Fixed foot of a 1.2 t foundry robot. Datum: its vertical axis at floor level, x to the rear, z up; mm.

- Floor: M24 bolts at y ±300, x −303, 285 and 335.
- A reducer sits at z 272: flange 440 across, spigot 356 across and 60 deep, 16 M12 screws on a 410 circle, 12 mm dowel at x 200.
- Two rear panels, 386 wide together, lean forward 8 degrees from x 464 at the floor. M6 screws at y −184, 31, 49 and 184, 14 and 244 up the slope.
- Cables run from the panels up the axis. Their holder takes M8 screws from below at y ±198, z 234.
- The turret sweeps radius 285 above z 354, and 380 above z 395. Its zero mark is at the rear.
- M12 threads for stops on radius 284, every 15 degrees from 60 to 300, counted from the rear; one M20 eyebolt.
- Overturning moment 30 kN m, twist 7.8 kN m.
- Dust, heat, spray. 300 a year.

The base must carry 30 kN m from a 440 mm flange out to bolts 600 mm apart and still leave its middle free for cables. A hollow cone does both: radius 345 at the floor, 312 near the top, open below. At 300 a year it is sand-cast in ductile iron, with 12 mm walls, 9 mm where the seat's ring meets the rim, and 1 degree of draft.

The reducer's seat is a ring 38 mm deep, and seven ribs tie the top to the cone's wall. Tipping backward about the first rear holes loads the front bolts with 30 / 0.588 = 51 kN, or 26 kN each. The feet are therefore 62 mm high, with solid columns round the 26 mm bolt holes and hollows between them.

A housing at the rear carries the panels on its sloping face and opens into the cone. The hollows of the rear feet end at y ±196, which leaves 12 mm of the housing's side walls; run on to the cone, they would leave only 2.3 mm at x 294, too thin to cast. The post with the zero notch ends at z 385, 10 mm under the turret's wider sweep. Of the 17 stop threads, 14 run through the rim, 13 mm thick there, into the room of the cables and would let spray in. M12 x 12 set screws in thread sealant shut them at the works; where a stop is fitted later, its own screw takes the sealant. The eyebolt's thread runs through too and is sealed likewise. Only the seats are machined; the holes are drilled in a jig. The casting has 4 mm of stock on the seats, which are milled and bored to size: a sand casting of this size strays by 1 to 2 mm, so with 0.4 mm parts of them would stay raw.

CAD program (CadQuery, mm):

```python
"""Base."""

import cadquery as cq
from math import acos, atan2, cos, hypot, pi, radians, sin

DOWN = cq.Plane(origin=(0, 0, 0), xDir=(1, 0, 0), normal=(0, 0, -1))
DOWEL, DOWEL_LONG = 12, 24              # ISO 2338; half of it in each of the two
PRESSED = DOWEL - 0.03


def around(n, r, start=0):
    """n places on a circle of radius r, x and y of the plane."""
    return [(r * cos(radians(start + 360 * k / n)), r * sin(radians(start + 360 * k / n))) for k in range(n)]


def drill(body, d, depth, places, plane):
    """Holes into the face that the plane lies on; its z points out of the metal."""
    return body.cut(plane.pushPoints(places).circle(d / 2).extrude(-depth))


RUN = 0.05                              # running clearance on a radius
RING_Z = 272
RING_R = 220
SPIGOT_R = 178
RING_SCREW_R = 205
BRIDGE_SCREW_Y = 198                    # cable bridge under the reducer's seat
FOOT_H = 62
FOOT_HOLES = {"front": [(-303, 300)], "rear": [(285, 300), (335, 300)]}
FOOT_PLACES = [(x, side * y) for holes in FOOT_HOLES.values() for x, y in holes for side in (-1, 1)]
FOOT_HOLE = 26
RIM_Z, RIM_R, BASE_R = 230, 312, 345
FOOT_BLEND, FOOT_ROOF = 55, 14
BOX_HALF_W, BOX_TOP, BOX_END_LOW, BOX_END_HIGH = 196, 258, 464, 428
POST_TOP, POST_FROM, POST_HALF_W = 385, 310, 43
WALL = 12                               # of the castings
DRAFT = 1                               # degrees, of the castings' sides
LEAD = 1                                # lead-in of bores
SEAT_R, SEAT_T = RING_R + 6, 38         # ring that carries the reducer
STOP_STEP = 15                          # degrees from stop to stop on the rim
RIBS = range(60, 301, 40)               # directions of the ribs under it
PANEL_TILT = atan2(BOX_END_LOW - BOX_END_HIGH, BOX_TOP)
REAR_FACE = cq.Plane(origin=(BOX_END_LOW, 0, 0), xDir=(0, 1, 0), normal=(cos(PANEL_TILT), 0, sin(PANEL_TILT)))       # x is the robot's y, y up the panels
PANEL_SPLIT = 40                        # joint of the two panels
PANEL_HALF = BOX_HALF_W - 3
PANEL_COLUMNS, PANEL_ROWS = (9 - PANEL_HALF, PANEL_SPLIT - 9, PANEL_SPLIT + 9, PANEL_HALF - 9), (14, 244)
EYEBOLT1 = (205, -205)
RING_PIN = (200, 0)                     # dowel of the reducer on the base


def tapered(low, high, x_low, x_high, y_low, y_high):
    """A block between two heights; its ends in x and its sides in y are given for each, as (from, to)."""
    return (
        cq.Workplane("XY", origin=(0, 0, low))
        .moveTo(sum(x_low) / 2, sum(y_low) / 2)
        .rect(x_low[1] - x_low[0], y_low[1] - y_low[0])
        .workplane(offset=high - low)
        .moveTo(sum(x_high) / 2, sum(y_high) / 2)
        .rect(x_high[1] - x_high[0], y_high[1] - y_high[0])
        .loft()
    )


def rear_x(z):
    """Of the panels' face."""
    return BOX_END_LOW - z * (BOX_END_LOW - BOX_END_HIGH) / BOX_TOP


def hull(s, circles):
    """Draws the outline around circles (x, y, radius), which are given counterclockwise."""
    sides = []          # directions that the straight sides face
    for (x0, y0, r0), (x1, y1, r1) in zip(circles, circles[1:] + circles[:1]):
        sides.append(atan2(y1 - y0, x1 - x0) - acos((r0 - r1) / hypot(x1 - x0, y1 - y0)))
    for i, (x, y, r) in enumerate(circles):
        a = sides[i - 1]
        b = a + (sides[i] - a) % (2 * pi)
        start, middle, end = [(x + r * cos(t), y + r * sin(t)) for t in (a, (a + b) / 2, b)]
        s = s.lineTo(*start) if i else s.moveTo(*start)
        s = s.threePointArc(middle, end)
    return s.close()


def feet(inset=0):
    """Outlines of the feet, this much smaller all round."""
    s = cq.Workplane("XY")
    for side in (-1, 1):
        for holes in FOOT_HOLES.values():
            circles = [(0.55 * holes[0][0], side * 165, 120 - inset)]
            circles += [(x, side * y, 44 - inset) for x, y in holes[::-side]]
            s = hull(s, circles)
    return s


def foot_rooms():
    """Hollows under the feet"""
    rooms = (
        feet(20).extrude(-1)
        .cut(cq.Workplane("XY").cylinder(4, BASE_R + 6))
        .cut(cq.Workplane("XY", origin=(BASE_R, 0, 0)).box(BASE_R, 2 * (BOX_HALF_W + 6), 4))        # leaves the housing's side walls whole
        .cut(cq.Workplane("XY").pushPoints(FOOT_PLACES).cylinder(4, 32, combine=False))
    )
    outlines = rooms.faces(">Z").wires().toPending().offset2D(6)       # rounds the corners
    return outlines.extrude(FOOT_H - FOOT_ROOF)


def above_roof(points):
    """What is cut off above the housing's sloping roof; points in x and z."""
    return cq.Workplane("XZ").polyline(points).close().extrude(BOX_HALF_W + 10, both=True)


def make_base():
    under = -1              # hollows start below the floor
    inner = BOX_HALF_W - WALL
    body = (
        cq.Workplane("XZ")
        .polyline([(0, 0), (BASE_R, 0), (BASE_R - 1, 45), (RIM_R, RIM_Z - 10), (RIM_R - 10, RIM_Z), (SEAT_R + 16, RIM_Z), (SEAT_R + 0.5, RING_Z - 8), (SEAT_R, RING_Z), (0, RING_Z)])
        .close()
        .revolve(360, (0, 0, 0), (0, 1, 0))
    )
    body = body.union(feet().extrude(FOOT_H, taper=DRAFT))
    corners = [e for e in body.edges().vals() if max(hypot(v.X, v.Y) for v in e.Vertices()) < BASE_R + 5]
    blends = [e for e in corners if abs(e.Center().z - FOOT_H) < 1]
    blends += [e for e in corners if e.geomType() not in ("CIRCLE", "LINE") and 0 < e.Center().z < FOOT_H - 1]
    body = body.newObject(blends).fillet(FOOT_BLEND)

    # housing of the connectors
    housing = tapered(0, BOX_TOP, (150, rear_x(0)), (150, BOX_END_HIGH), (-BOX_HALF_W - 2, BOX_HALF_W + 2), (2 - BOX_HALF_W, BOX_HALF_W - 2))
    housing = housing.cut(above_roof([(140, RIM_Z - 12), (330, BOX_TOP), (330, BOX_TOP + 20), (140, BOX_TOP + 20)]))
    body = body.union(housing)

    # post for the mark of axis 1
    body = body.union(tapered(BOX_TOP - 40, POST_TOP, (POST_FROM - 2, BOX_END_HIGH), (POST_FROM, BOX_END_HIGH - 16), (-POST_HALF_W - 2, POST_HALF_W + 2), (1 - POST_HALF_W, POST_HALF_W - 1)))
    body = body.edges().filter(lambda e: e.Center().z > POST_TOP - 1 and abs(e.Center().y) > POST_HALF_W - 2).chamfer(22)

    # blocks for settable stops
    body = body.union(
        cq.Workplane("XY", origin=(0, 0, RIM_Z))
        .polarArray(279, 3.5 * STOP_STEP, STOP_STEP, 18, fill=False)
        .box(54, 16, 18, combine=False)
    )

    # hollow, open below
    body = body.cut(
        cq.Workplane("XZ")
        .polyline([(0, under), (BASE_R - WALL, under), (BASE_R - WALL - 2, 45), (RIM_R - WALL - 3, RIM_Z - 30), (RIM_R - WALL - 16, RIM_Z - 13), (SEAT_R + 10, RIM_Z - 13), (SEAT_R - 1, RIM_Z + 16), (SEAT_R - 9, RIM_Z + 16), (SEAT_R - 12, RING_Z - SEAT_T), (0, RING_Z - SEAT_T)])
        .close()
        .revolve(360, (0, 0, 0), (0, 1, 0))
    )
    top = BOX_TOP - WALL
    room = tapered(under, top, (150, rear_x(0) - 24), (150, rear_x(top) - 24), (-inner, inner), (5 - inner, inner - 5))
    room = room.cut(above_roof([(140, RIM_Z - 34), (330, top), (330, BOX_TOP + 20), (140, BOX_TOP + 20)]))
    body = body.cut(room)
    for low, high in ((20 - BOX_HALF_W, PANEL_SPLIT - 20), (PANEL_SPLIT + 20, BOX_HALF_W - 20)):      # behind each panel
        body = body.cut(tapered(under, PANEL_ROWS[1] - 20, (250, 500), (250, 500), (low, high), (low + 1, high - 1)))
    body = body.cut(tapered(under, POST_TOP - WALL, (POST_FROM + WALL - 3, BOX_END_HIGH - WALL + 4), (POST_FROM + WALL, BOX_END_HIGH - 16 - WALL), (WALL - POST_HALF_W - 3, POST_HALF_W - WALL + 3), (26 - POST_HALF_W, POST_HALF_W - 26)))

    # notch that marks axis 1
    notch = cq.Workplane("XY").box(120, 9, 9).rotate((0, 0, 0), (1, 0, 0), 45)
    body = body.cut(notch.translate(((POST_FROM + BOX_END_HIGH) / 2, 0, POST_TOP)))

    rib = tapered(90, RIM_Z - 6, (255, BASE_R - 20), (SEAT_R - 34, RIM_R - 14), (-5, 5), (-7.5, 7.5))
    for a in RIBS:
        body = body.union(rib.rotate((0, 0, 0), (0, 0, 1), a))

    # boss of the eyebolt
    body = body.union(cq.Workplane("XY", origin=(*EYEBOLT1, RIM_Z - 40)).circle(20).extrude(38))
    # its collar's seat
    body = body.cut(cq.Workplane(obj=cq.Solid.makeCone(21, 22, 20, cq.Vector(*EYEBOLT1, RIM_Z))))

    body = body.cut(foot_rooms())
    bore = SPIGOT_R + RUN
    body = body.cut(cq.Workplane("XY").cylinder(600, bore))
    body = body.edges("%CIRCLE").filter(lambda e: abs(e.radius() - bore) < 0.01 and e.Center().z > RING_Z - 1).chamfer(LEAD)

    seat = cq.Workplane("XY", origin=(0, 0, RING_Z))
    rim = cq.Workplane("XY", origin=(0, 0, RIM_Z))
    body = drill(body, 12, 40, around(360 // STOP_STEP, 284)[4:21], rim)       # for stops; set screws in sealant shut those that run through
    body = drill(body, 12, 34, around(16, RING_SCREW_R, 11.25), seat)
    body = drill(body, PRESSED, DOWEL_LONG / 2 + 5, [RING_PIN], seat)
    body = drill(body, 6, 16, [(y, z) for y in PANEL_COLUMNS for z in PANEL_ROWS], cq.Workplane(REAR_FACE))
    body = drill(body, 8, 20, [(0, y) for y in (-BRIDGE_SCREW_Y, BRIDGE_SCREW_Y)], cq.Workplane(DOWN).workplane(offset=SEAT_T - RING_Z))
    body = drill(body, FOOT_HOLE, FOOT_H, FOOT_PLACES, cq.Workplane("XY", origin=(0, 0, FOOT_H)))
    body = drill(body, 20, 50, [EYEBOLT1], rim)
    return body


result = make_base()
```
